This nut holds a flared resist tube on its nose. There are eight in each pump, so 6,400 a year.

Everything is measured from the nose's root, positive toward the tube. The male thread is M8 x 1.25 and runs from -5.7 mm to the root; behind it a plain 8 mm shank reaches back to a flat shoulder at -7.7 mm. The nose is 5 mm in diameter. Over it lies the tube's flare, 5.8 mm outside up to +6 mm, tapering to the 4 mm tube at +7 mm.

The nut must press the taper onto the nose's end, and must come to a firm stop 0.2 mm after it first touches, because the noses are soft and creep if overtightened. It is set to 0.2 N m with a spanner. Some nuts stay loose on their tubes until a filter is fitted. Resist at up to 0.3 MPa and PGMEA may seep to it, and solvent vapour is about.

PFA withstands the solvent and, unlike PTFE, can be injection moulded; 6,400 a year justify the tool. The outside has 0.6° of draft.

The length behind the root sets the clamp. The mouth is at -7.5 mm when the inner cone touches the flare, so it meets the shoulder 0.2 mm later, a sixth of a turn at 1.25 mm pitch. The shoulder takes all further torque, and the soft nose is spared.

The inner cone follows the tube's taper, 0.9 mm in radius over 1 mm of length. Beyond it a 4.4 mm bore surrounds the tube, and the flare has 0.2 mm of room a side, so the nut turns freely until its cone touches. The first 2 mm at the mouth are plain, 8.4 mm wide, and guide the nut onto the thread. They also clear the plain shank, on which a thread cut to the mouth would jam before the nut met the shoulder.

Outside are a round skirt of 13 mm and a hexagon 12 mm across flats. The wall over the thread is 2 mm at the flats.

The part in CadQuery (millimetres):

```python
"""Tube nut."""

import math
import cadquery as cq

TUBE_D = 4
NOSE_D = 5
FLARE = 6
FLARE_CONE = 1
FLARE_WALL = 0.4  # flaring thins the tube, which shrinks back tight on its nose
RUN_OUT = 2
NUT_THREAD = 8
NUT_BACK, NUT_FRONT, NUT_TAPPED = 7.5, 9, 5  # from the root of the nose
NUT_AF = 12
NUT_CORNERS = 6.5
NUT_SKIRT = 5.5  # the round band at a nut's mouth
TUBE_CROWN = 4.5, [(5.25, 5.5), (5.2, 7.8), (4.1, NUT_FRONT)]  # where the hexagon ends; the neck's two ends, and the end of the dome
NUT_PLAY = 0.2
NUT_EDGE = 0.7
DRAFT = 0.6  # of the mouldings
LEAN = math.tan(math.radians(DRAFT))


def flare_nut(back, across_flats, corners, shoulder, crown, thread=NUT_THREAD, flare=NOSE_D + 2 * FLARE_WALL, tube=TUBE_D):
    """A moulded nut with a round skirt, a hexagon and a domed crown. Its inner cone presses the flare on the nose; z = 0 is the root of the nose."""
    front, parting = crown[-1][1], NUT_EDGE - back
    run = FLARE_CONE / ((flare - tube) / 2)
    throat = FLARE + FLARE_CONE - run * NUT_PLAY
    neck, seat, mouth = (d / 2 + NUT_PLAY for d in (tube, flare, thread))
    inside = [(neck + LEAN * (front - throat), front), (neck, throat), (seat, throat - FLARE_CONE),
              (seat, NUT_TAPPED), (thread / 2, NUT_TAPPED), (thread / 2, RUN_OUT - back), (mouth, RUN_OUT - back), (mouth, -back)]
    outside = [(corners - NUT_EDGE, -back), (corners, parting), (corners - LEAN * (shoulder - parting), shoulder)]
    body = (
        cq.Workplane("XZ")
        .polyline([crown[-1], *inside, *outside, *crown[:-1]])
        .tangentArcPoint(crown[-1], relative=False)
        .close()
        .revolve(360, (0, 0, 0), (0, 1, 0))
    )
    hexagon = (
        cq.Workplane("XY", origin=(0, 0, NUT_SKIRT - back))
        .polygon(6, across_flats / math.cos(math.pi / 6))
        .extrude(back + front, taper=DRAFT)
    )
    skirt = cq.Workplane("XY", origin=(0, 0, -back)).circle(across_flats).extrude(NUT_SKIRT)
    return body.intersect(hexagon.union(skirt))


result = flare_nut(NUT_BACK, NUT_AF, NUT_CORNERS, *TUBE_CROWN)
```
